The front of a small radio-controlled toy rests on one trailing roller. Please design the piece that holds the roller and swivels endlessly under the chassis.

Heights are from the floor. The chassis boss is ABS. Its underside is at 9.2 mm, and a 4.2 mm bore runs up to a flat seat at 14.2 mm. Above that is a 6.7 mm counterbore, and nothing may stand higher than 17 mm. The roller is 8.4 mm in diameter and 3.6 mm wide, with a 2.2 mm bore for a 2 mm steel pin, which has a head and is knurled to 2.2 mm just under it, to hold in the fork. Its axis lies 6 mm behind the swivel axis.

Stay within a radius of 11 mm round the swivel axis. The ceiling falls from 9.2 mm at the axis to 8.1 mm at that radius.

The worst load is 30 N straight up on the roller, from a child's hand. It must trail at low speed on dusty indoor floors. We need 200,000 a year.

The fork has to turn easily under load, so friction against the boss decides the material. Acetal slides well on ABS and is moulded in one piece, with a core pin for the axle hole.

Only a collar of 5.4 mm bears on the underside of the boss, which keeps the friction at a small radius. The stem is about 4 mm thick and ends at 14.35 mm, 0.15 mm above the seat. A 2.2 mm screw clamps a washer on the stem's end, not on the boss, so the fork stays free.

With 30 N at 6 mm, the stem sees at most 180 N mm. Cored for the screw, it has a section modulus of 6.4 mm³, which gives 28 MPa. Acetal bears that.

The cheeks are 1.4 mm thick at the pin and leave 0.25 mm on each side of the roller. They end 1.8 mm above the floor. The top plate is bevelled where the roller passes, which leaves about 0.6 mm.

CAD program (build123d, mm):

```python
"""Caster fork. The swivel axis is z; the roller trails toward -y. Only the small collar rubs on the boss."""

import cmath
import math
from build123d import *

DRAFT = 0.8
PIN_PRESS = 1.98
PILOT = 1.7
CASTER_TRAIL = 6.0
CASTER_BOSS_Z, CASTER_SEAT_Z, CASTER_STEM, CASTER_COLLAR = 9.2, 14.2, 4.0, 5.4
ROLLER_R, ROLLER_W = 4.2, 3.6


def pair(c):
    return (c.real, c.imag)


def point(axis, u, v, level):
    """(u, v) is (y, z), (x, z) or (x, y) on the plane across that axis; a level is a number or a sloping plane."""
    w = level(u, v) if callable(level) else level
    return Vector({"x": (w, u, v), "y": (u, w, v), "z": (u, v, w)}[axis])


def inset(corners, by):
    """The outline moved inward. A corner is (u, v) or (u, v, radius)."""
    ring = [complex(*c[:2]) for c in corners]
    hand = math.copysign(1, sum((a.conjugate() * b).imag for a, b in zip(ring, ring[1:] + ring[:1])))
    moved = []
    for k, c in enumerate(corners):
        into, out = ring[k] - ring[k - 1], ring[(k + 1) % len(ring)] - ring[k]
        into, out = into / abs(into), out / abs(out)
        bend = into.conjugate() * out
        place = pair(ring[k] + 1j * hand * by * (into + out) / (1 + bend.real))
        moved.append((*place, max(c[2] - by * math.copysign(1, hand * bend.imag), 0.1)) if len(c) > 2 else place)
    return moved


def outline(axis, corners, level):
    """A closed sketch of lines and rounded corners."""
    ring, turns = [complex(*c[:2]) for c in corners], []
    for k, c in enumerate(corners):
        if len(c) == 2:
            turns.append([ring[k]])
            continue
        back, on = ((p - ring[k]) / abs(p - ring[k]) for p in (ring[k - 1], ring[(k + 1) % len(ring)]))
        half = abs(cmath.phase(on / back)) / 2
        reach, crown = c[2] / math.tan(half), c[2] / math.sin(half) - c[2]
        turns.append([ring[k] + back * reach, ring[k] + (back + on) / abs(back + on) * crown, ring[k] + on * reach])
    turns = [[point(axis, *pair(p), level) for p in turn] for turn in turns]
    edges = []
    for turn, following in zip(turns, turns[1:] + turns[:1]):
        edges += [Edge.make_three_point_arc(*turn)] if len(turn) > 1 else []
        edges.append(Edge.make_line(turn[-1], following[0]))
    return Wire(edges)


def between(first, second):
    """The solid ruled between two sketches of the same corners."""
    sides = []
    for a, b in zip(first.order_edges(), second.order_edges()):
        p, q, r, s = a @ 0, a @ 1, b @ 1, b @ 0
        flat = a.geom_type == GeomType.LINE and abs((q - p).cross(s - p).normalized().dot(r - p)) < 1e-7
        sides.append(Face(Wire.make_polygon([p, q, r, s])) if flat else Face.make_surface_from_curves(a, b))
    return Solid(Shell([Face(first), Face(second), *sides])).fix()


def pad(axis, corners, start, end, draft=DRAFT, bevel=None):
    """The sketch extruded from start to end, where it is smaller by its draft or by a bevel."""
    if bevel is None:
        bevel = max((point(axis, *c[:2], end) - point(axis, *c[:2], start)).length for c in corners) * math.tan(math.radians(draft))
    if not bevel and not callable(start) and not callable(end):
        return Solid.extrude(Face(outline(axis, corners, start)), point(axis, 0, 0, end - start))
    return between(outline(axis, corners, start), outline(axis, inset(corners, bevel), end))


def post(axis, at, d, start, end, draft=DRAFT):
    """A round boss, d across at start; without draft, a pin or a hole."""
    place, long = Plane(point(axis, *at, start), z_dir=point(axis, 0, 0, end - start)), abs(end - start)
    if not draft:
        return Solid.make_cylinder(d / 2, long, place)
    return Solid.make_cone(d / 2, d / 2 - long * math.tan(math.radians(draft)), long, place)


def bore(axis, at, d, start, end):
    return post(axis, at, d, start, end, 0)


def pilot(axis, at, mouth, end):
    """The cored hole for a thread-forming screw, with its lead-in."""
    return post(axis, at, PILOT, mouth, end, 0.55).fuse(lead_in(axis, at, PILOT, mouth, math.copysign(1, end - mouth)))


def lead_in(axis, at, d, mouth, inward):
    """The chamfer at the mouth of a hole."""
    return post(axis, at, d + 0.8, mouth - 0.1 * inward, mouth + 0.45 * inward, 45)


def pin_hole(axis, at, d, mouth, end):
    """The hole for a pin, with its lead-in."""
    return [bore(axis, at, d, mouth, end), lead_in(axis, at, d, mouth, math.copysign(1, end - mouth))]


def both(*solids):
    return [*solids, *(s.mirror(Plane.YZ) for s in solids)]


def web(corners, x0, x1, along, root):
    """A plate with that side outline, between x0 and x1 at its root; both faces are drafted along "y" or "z"."""
    k = "yz".index(along)
    slope = math.copysign(math.tan(math.radians(0.6)), sum(c[k] - root for c in corners))
    lean = lambda *at: slope * (at[k] - root)
    return pad("x", corners, lambda y, z: x0 + lean(y, z), lambda y, z: x1 - lean(y, z), bevel=0)


def cut(*solids):
    add(list(solids), mode=Mode.SUBTRACT)


FORK_TOP, FORK_CHEEK = CASTER_BOSS_Z - 0.5, (ROLLER_W / 2 + 0.25, 3.5)
STEM_TOP = CASTER_SEAT_Z + 0.15


def caster_hole():
    return pin_hole("x", (-CASTER_TRAIL, ROLLER_R), PIN_PRESS, FORK_CHEEK[1] - 0.05, -FORK_CHEEK[1])


cheek = [(-4.6, FORK_TOP - 0.1, 2), (-CASTER_TRAIL - 2.7, ROLLER_R + 0.4, 2), (-CASTER_TRAIL - 1.4, ROLLER_R - 2.4, 2), (-CASTER_TRAIL + 2.4, ROLLER_R - 2.4, 2), (1, FORK_TOP - 1.5), (1, FORK_TOP - 0.1)]
with BuildPart() as fork:
    add(pad("z", [(-3.5, -2.7), (3.5, -2.7), (3.5, 3, 2), (-3.5, 3, 2)], FORK_TOP, FORK_TOP - 1.8))
    cut(pad("x", [(-2.8, FORK_TOP - 0.9), (-1.9, FORK_TOP - 1.9), (-2.8, FORK_TOP - 1.9)], -FORK_CHEEK[0], FORK_CHEEK[0], 0))
    add(both(web(cheek, FORK_CHEEK[0] - 0.05, FORK_CHEEK[1] - 0.01, "z", FORK_TOP)))
    add([post("z", (0, 0), CASTER_COLLAR, FORK_TOP, CASTER_BOSS_Z - 0.02), post("z", (0, 0), CASTER_STEM + 0.08, FORK_TOP, STEM_TOP, 0.55)])
    cut(pilot("z", (0, 0), STEM_TOP, FORK_TOP - 0.2), *caster_hole())

result = fork.part
```
